A display stand holds a road bicycle by its rear tyre. This part bears on the tyre's front side. The wheel's own weight must swing it there, so that no play is left, and it folds away outward once the wheel is out.

From the pivot axis, with "inward" toward the wheel:
- it hangs between the sides of a channel, 90 mm apart inside, on an M6 screw each side;
- the channel's floor, on which the tyre just stands, is 25.5 mm below the pivot and ends 20 mm outward of it;
- a fixed arm backs the tyre from behind;
- the tyre is 676 mm across and 28 mm wide, its centre 202 mm inward and 312.5 mm up;
- a rod, 10 mm across and 86 mm long, is welded in under the tyre, its centre 64.3 mm inward and 1.4 mm below the pivot;
- the chain's lower run passes 5 mm outside the right leg, with the chain on the 50-tooth ring and the 12-tooth sprocket;
- the bicycle weighs up to 13 kg, and no one sits on it;
- 10,000 a year, for shops and halls.

The part is a rocker, with the rod on one side of the pivot and the tyre's rest on the other. With the rod where the brief has it, the weight does not surely close it: the rod reaches only 0.2 mm into the tyre's round when the tyre meets the channel's floor, and the 6.6 mm holes here and in the channel let the hoop sink by up to 0.6 mm. The floor then carries the wheel, and the vee can stay about 1 mm loose. So the rod's designer is asked to set it 3 mm higher, 1.6 mm above the pivot. There it reaches 3 mm into the tyre's round, and the wheel rests on it about 2 mm clear of the floor. The toes take it at that height, with almost 4 mm of sheet round it for the weld. The hoop is one blank of 2 mm DC01 steel, laser-cut and bent three times with one radius.

The back forms a 90 degree vee, which centres the tyre sideways. Its legs run on parallel, 90 mm apart outside, so they just fill the channel. A chain on a sprocket of 16 teeth or more would rub on the right leg, so the bicycle is put in with its chain as the brief gives it. The legs have 6.6 mm holes for the pivot screws. At the foot of each leg a toe 25 mm high reaches inward, and the rod is welded between the two.

Most of the vee does no work, so a large window opens it from below up to 149 mm. What stays is a band about 25 mm high that touches the tyre, and the two legs. Powder coat covers it after the rod is welded in.

CAD program (CadQuery, mm):

```python
"""Stand hoop, without its rod.

The origin is the vee's apex at its lower end; y points inward, z up the legs.
In the stand the part leans 14 degrees outward about the pivot, at y = 59, z = 12.
The rod is to be welded between the toes, its centre at y = 121.7, z = -2.1,
which is 3 mm higher in the stand than the brief has it.
"""

import math

import cadquery as cq

CLEAR_6 = 6.6
SHEET, BEND_R = 2, 2
CHANNEL_W = 94
VEE_W = CHANNEL_W - 2 * SHEET  # the vee's legs spring into the channel
PIVOT_Y, PIVOT_Z = VEE_W / 2 + 14, 12  # from the vee's apex and from its lower end
ARM_L = 345
HOOP_L = 174.5
HOOP_WINDOW = [(-8, -8), (54, -8), (54, 40), (47, 60), (47, 133), (28, 149), (-8, 149)]
HOOP_SIDE = [(-1, 0), (PIVOT_Y + 12, 0), (131, -13), (131, 12), (PIVOT_Y + 12, 30), (PIVOT_Y + 12, HOOP_L), (-1, HOOP_L)]


def hoop_side():
    return (
        cq.Sketch()
        .polygon(HOOP_SIDE + HOOP_SIDE[:1])
        .vertices(cq.selectors.BoxSelector((PIVOT_Y, -20, -1), (140, HOOP_L + 1, 1)))
        .fillet(4)
        .reset()
        .push([(PIVOT_Y, PIVOT_Z)])
        .circle(CLEAR_6 / 2, mode="s")
        .reset()
    )


def vee(t):
    """The filled vee, its skin at t outside the middle line of the sheet."""
    x = half + t
    y = x - t * math.sqrt(2)
    return (
        cq.Workplane("XY")
        .polyline([(-x, 150), (-x, y), (0, -t * math.sqrt(2)), (x, y), (x, 150)])
        .close()
        .extrude(ARM_L, both=True)
        .edges("|Z")
        .fillet(BEND_R + SHEET / 2 + t)
    )


def window(corners):
    return (
        cq.Sketch()
        .polygon(corners + corners[:1])
        .vertices(cq.selectors.BoxSelector((20, 0, -1), (60, 160, 1)))
        .fillet(8)
        .reset()
    )


width = VEE_W
side = hoop_side()
opening = HOOP_WINDOW

half = (width - SHEET) / 2
part = vee(SHEET / 2).cut(vee(-SHEET / 2))
part = part.intersect(cq.Workplane("YZ").placeSketch(side).extrude(width, both=True))
for s in (1, -1):
    leg = cq.Plane(origin=(0, 0, 0), xDir=(s, 1, 0), normal=(1, -s, 0))
    part = part.cut(cq.Workplane(leg).placeSketch(window(opening)).extrude(9, both=True))

result = part
```
